We need a guard over the mower's spinning blades. It must let grass in from the front, keep a 12 mm test finger out, and lift the cutter when it meets a hump.

Datum: the spindle's axis and the flat underside of the motor's carrier; heights count downward. A spigot 21.6 mm across stands 4 mm down. M4 screws hold the guard on a 38 mm circle at 60, 180 and 300° from the tail. Between them sit three motor screw heads, 7.6 mm across.

The hub, 36 mm across, starts at 6.5 mm. The blades sweep a 200 mm circle at 32 mm, and their screws reach 34.7 mm.

Room: 10.5 mm above; a wall 111 mm behind; casters that sweep circles of 65 mm radius about points 184 mm ahead and 118 mm to each side. The mower can push with 70 N. 100,000 a year.

A closed bell would flatten the grass before the blades reach it, so the front is an opening 170 mm wide behind a comb. Thirteen tines at a 13 mm pitch leave gaps of at most 11.2 mm between them, which stop the finger. The outermost gap on each side, between the last tine and the bell's edge, stops it too: slantwise it measures 9.6 mm just above the rim and 10.9 mm at the rim's very edge. With an opening 176 mm wide it would measure 14.5 mm just above the rim, and a 12 mm finger could reach the blades from the side. The tines' lower edges slope at 26 to 35° and reach 138 mm ahead, so a hump pushes the cutter up rather than stopping it. If one tine takes all 70 N at its lower end, 20 mm below its root, the root, 32 x 2.2 mm, sees about 1 MPa of shear and 70 x 20 / (2.2 x 32² / 6) = 3.7 MPa of bending; PP yields at about 30 MPa.

The bell is 218 mm across, which leaves 6.5 mm round the blades and 2 mm to the wall behind. Its rim ends 37 mm down, 2.3 mm below the blade screws; deeper, it would drag.

PP takes knocks without cracking and wet grass sticks to it poorly. The wall is 2.5 mm, with six ribs under the roof. The comb hangs straight down, so a two-part mould forms it without slides. Three wider holes clear the motor's screw heads.

CAD program (CadQuery, mm):

```python
"""Blade shield. Grass comes in through a comb that keeps fingers out; the tines slope at 26 to 35 degrees, and lift the cutter over a hump.
The spindle's axis is z, pointing up; the carrier's underside lies at z = 92, and the front points to -x."""

import math
import cadquery as cq

TRIM_WALL = 2.5
SHIELD_R, SHIELD_Z = 109, (55, 92)  # the rim hangs 4.8 under the blades and 2.3 under their screws
INLET_W, INLET_Z, VISOR_R, TINES, TINE_PITCH = 170, 75, 138, 13, 13  # an inlet 176 wide would let a finger in beside the last tine
CUTTER_SCREW_R = 19


def tan(degrees):
    return math.tan(math.radians(degrees))


def drafted(length, width, root, tip, draft):
    """A block of that length and width at its tip, widening to its root by its draft."""
    grow = 2 * abs(tip - root) * tan(draft)
    return (
        cq.Workplane("XY", origin=(0, 0, root))
        .rect(length + grow, width + grow)
        .workplane(offset=tip - root)
        .rect(length, width)
        .loft(ruled=True)
    )


def turned(profile):
    """A solid of revolution about z from (r, z) corners."""
    return cq.Workplane("XZ").polyline(profile).close().revolve(360, (0, 0, 0), (0, 1, 0))


def circle_at(z):
    return lambda e: e.geomType() == "CIRCLE" and abs(e.Center().z - z) < 0.01


low, top = SHIELD_Z
r, w = SHIELD_R, TRIM_WALL

# comb
tine = drafted(VISOR_R + 1 - 60, 1.8, INLET_Z + 1, low, 0.6).val()
tines = (
    cq.Workplane("XY", origin=(-(VISOR_R + 1 + 60) / 2, 0, 0))
    .rarray(1, TINE_PITCH, 1, TINES)
    .eachpoint(lambda loc: tine.moved(loc), True)
)
narrowing = 2 * w * tan(2)
comb = (
    drafted(90 - narrowing, INLET_W - 0.4 - narrowing, INLET_Z, INLET_Z + w, 2)
    .translate((-100, 0, 0))
    .union(tines)
    .intersect(turned([(0, low), (r, low), (VISOR_R, INLET_Z), (VISOR_R - 0.1, INLET_Z + w), (0, INLET_Z + w)]))
)

# shell
outside = (
    turned([(0, top), (72, top), (r - 1, top - 12), (r, low + 1), (r - 1, low), (0, low)])
    .edges().filter(circle_at(top)).fillet(20)
    .edges().filter(circle_at(top - 12)).fillet(8)
)
inside = (
    turned([(0, low - 1), (r - w, low - 1), (r - 1 - w, top - 13.9), (71.6, top - w), (0, top - w)])
    .edges().filter(circle_at(top - w)).fillet(17.5)
    .edges().filter(circle_at(top - 13.9)).fillet(5.5)
)
half = INLET_W / 2
grass_inlet = (
    cq.Workplane("YZ", origin=(-VISOR_R - 4, 0, 0))
    .polyline([(-half - 2, low - 1), (half + 2, low - 1), (half, INLET_Z), (-half, INLET_Z)])
    .close()
    .extrude(VISOR_R + 4 - 40)
)
shield = outside.cut(grass_inlet).union(comb).cut(inside)

# ribs under the top, ending inside the wall
rib = (
    drafted(84 - 28, 1.5, top - 1.5, top - 7.5, 0.6)
    .translate(((28 + 84) / 2, 0, 0))
    .intersect(
        cq.Workplane("XZ")
        .polyline([(0, 70), (90, 70), (90, top - 8), (71, top - 1), (0, top - 1)])
        .close()
        .extrude(5, both=True)
    )
    .val()
)
for a in range(30, 360, 60):
    shield = shield.union(cq.Workplane(obj=rib.rotate(cq.Vector(0, 0, 0), cq.Vector(0, 0, 1), a)))

# spindle bore and cutter screws
shield = (
    shield.copyWorkplane(cq.Workplane("XY", origin=(0, 0, top)))
    .pushPoints([(0, 0)])
    .hole(22, 4)
    .polarArray(CUTTER_SCREW_R, 0, 360, 3)
    .hole(8.4, 4)
    .polarArray(CUTTER_SCREW_R, 60, 360, 3)
    .hole(4.5, 4)
)

result = shield
```
